The crankcase of a small air motor needs a lid. Datum is the top face of its cast aluminium housing, 64 mm across, with a 50.5 mm bore in it. Two radial M4 holes, 120° apart, break into that bore 4.5 mm below the face. The crank parts turn in grease, and nothing moving comes closer than 16 mm to the face. The crankcase is vented, so there is no pressure to hold; the job is to keep grease in and paint mist out. The lid comes off whenever a piston seal is renewed, after years under paint, and must not need to be lined up at any angle when it goes back. The motor sits on top of a paint tank, in solvent vapour. We build 1,200 a year.

With no pressure to hold, a plug with two set screws does, and the top stays smooth and easy to wipe.

I turn it from 6061-T6. A 2.5 mm plate, 64 mm across, covers the housing's face, and a hollow spigot goes 9 mm into the bore. At 50.4 mm it has 0.1 mm of play, so it pushes in by hand, and it ends well above the moving parts.

A groove runs right round the spigot, centred 4.5 mm down, where the M4 screws enter. It is 4.4 mm wide, so the screws find it at any angle. Its floor is 47 mm in diameter, which leaves a 3.5 mm wall over the 40 mm hollow to take the screws' push.

Dried paint will glue the joint. The plate's underside is therefore chamfered at the rim, so that a blade can get under it and lift the cover.

CAD program (CadQuery, mm):

```python
"""Motor cover."""

import cadquery as cq

CASE = dict(r=32.5, room=25.25)  # packed with grease
COVER = dict(t=2.5, spigot=9, play=0.1, bore=40, groove=47, width=4.4, screw_z=-4.5)


def turned(*corners):
    """A revolved feature from its (diameter, height) corners."""
    return (
        cq.Workplane("XZ")
        .polyline([(d / 2, z) for d, z in corners])
        .close()
        .revolve(360, (0, 0, 0), (0, 1, 0))
    )


def groove(d, outside, low, high):
    return turned((d, low), (outside, low), (outside, high), (d, high))


def cover_outside():
    """From the spigot's end up. A blade in the chamfer under the rim lifts the cover."""
    c, d = COVER, 2 * CASE["r"] - 1
    spigot = 2 * CASE["room"] - c["play"]
    return [
        (spigot - 1, -c["spigot"]),
        (spigot, 0.5 - c["spigot"]),
        (spigot, 0),
        (d - 2, 0),
        (d, 0.6),
        (d, c["t"] - 0.5),
        (d - 1, c["t"]),
    ]


c = COVER
cover = turned(
    (0, 0), (c["bore"], 0), (c["bore"], -c["spigot"]), *cover_outside(), (0, c["t"])
).cut(
    groove(
        c["groove"],
        2 * CASE["room"],
        c["screw_z"] - c["width"] / 2,
        c["screw_z"] + c["width"] / 2,
    )
)

result = cover
```
